Front ring of a motor nacelle on a teaching drone. It hides the motor's edge, lets cooling air out and must come off by hand, without tools, when pupils change a motor and have taken off the propeller. 400 a year.

Datum: the motor's mounting face; plus is forward.

- Motor bell: 28.5 diameter, turning, warm.
- Propeller blades sweep everything from +18.5 forward.
- Nacelle's front edge: at +10.5, 43 outside, 41 inside diameter.
- Two lugs inside the nacelle, at top and bottom, 10 wide, at 19.5 radius. Their rear faces start at −2 and slope back by 0.65 for each 1 outward, to −2.4 at the nacelle's wall, which is 40.3 across inside there.
- The motor's plate fills the nacelle from 0 to −2, but has notches 11.8 wide at the lugs, open from 16.9 radius outward.
- The ring must not turn or rattle, and must sit flush outside.

Hand removal rules out screws, so the ring snaps in. Two arms, 11 mm wide and 1.1 mm thick, pass through the plate's notches and hook behind the lugs. Each bends 0.5 mm over a free length of about 12.5 mm. The arms are curved like the ring, so their inner corners lie 1.03 mm from the middle of the section: 3 x 1.03 x 0.5 / 12.5² = 1.0 % strain, which PETG takes many times. The hooks' holding faces slope, so a firm pull releases them. The notches keep the ring from turning.

A 3 mm spigot, 40.8 mm across, centres the ring in the nacelle. The outside starts at 43 mm and curves in to a front edge at +17.5, 1 mm behind the propeller's sweep.

The bore is 31.5 mm, 1.5 mm clear of the bell all round, which leaves 141 mm² for air.

PETG stands the motor's warmth better than PLA. The ring prints front face down, so the arms stand upright. Their layers then lie across the bend, the weakest way. The outer face, 0.8 mm from the middle of the section, is stretched 0.8 % there, which is about 15 MPa at a modulus of 2000 MPa, roughly half of what sound layers bear.

The part in FreeCAD (millimetres):

```python
"""Cowl. The ring round the motor's bell; a spigot centres it, two arms pass the motor plate's notches and snap behind the nacelle's lugs."""

import math
import FreeCAD as App
import Part
from FreeCAD import Vector

GLUE = 0.1  # radial gap to the nacelle and its lugs; the ring is not glued
MOTOR_Y = 138.5
COWL_Y, SEAM_Y, NACELLE_R, NACELLE_WALL, COWL_BORE, COWL_SPIGOT = 121, 128, 21.5, 1, 31.5, 3
LATCH_R, LATCH_T, LATCH_W, LATCH_Z, BARB = 19.4, 1.1, 11, -2, 0.5  # the cowl's two snap arms, strained 1 % on the way in
LATCH_RAMP = 0.65  # the holding face stands at 57 degrees, so that fingers pull the cowl off

ORIGIN, AXIS_Z = Vector(0, 0, 0), Vector(0, 0, 1)


def latch_pair(profile, width):
    """Two ring segments of a profile (radius, z), at the top and the bottom of the nacelle."""
    angle = math.degrees(width / LATCH_R)
    points = [Vector(r, 0, z) for r, z in profile]
    segment = Part.Face(Part.makePolygon(points + points[:1])).revolve(ORIGIN, AXIS_Z, angle)
    return [segment.rotated(ORIGIN, AXIS_Z, turn - angle / 2) for turn in (90, 270)]


front, seam = MOTOR_Y - COWL_Y, MOTOR_Y - SEAM_Y
bore, spigot = COWL_BORE / 2, NACELLE_R - NACELLE_WALL - GLUE

# the outside bulges 1.1 from the chord between the front and the seam
start, end = Vector(bore + 1.6, 0, front), Vector(NACELLE_R, 0, seam)
chord = end - start
middle = (start + end) * 0.5 + Vector(-chord.z, 0, chord.x).normalize() * 1.1
arc = Part.Arc(start, middle, end).toShape()
inside = Part.makePolygon([Vector(r, 0, z) for r, z in [
    (NACELLE_R, seam), (spigot, seam), (spigot, seam - COWL_SPIGOT + 0.4), (spigot - 0.4, seam - COWL_SPIGOT), (spigot - 1.1, seam - COWL_SPIGOT),
    (spigot - 1.1, seam + 2), (bore, front - 1), (bore, front), (bore + 1.6, front)]])
cowl = Part.Face(Part.Wire([arc] + inside.Edges)).revolve(ORIGIN, AXIS_Z, 360)

inner, barb = LATCH_R - LATCH_T, LATCH_R + GLUE + BARB
for notch in latch_pair([(inner, seam), (inner, 0), (NACELLE_R, 0), (NACELLE_R, seam)], LATCH_W + 2):
    cowl = cowl.cut(notch)
cowl = cowl.removeSplitter()
arms = latch_pair([(inner, seam + 3.7), (inner, LATCH_Z - 2.2), (LATCH_R, LATCH_Z - 2.2), (barb, LATCH_Z - 1), (barb, LATCH_Z - BARB * LATCH_RAMP),
                   (LATCH_R, LATCH_Z + GLUE * LATCH_RAMP), (LATCH_R, seam + 3.7)], LATCH_W)
cowl = cowl.multiFuse(arms).removeSplitter()

result = cowl
Part.show(result)
```
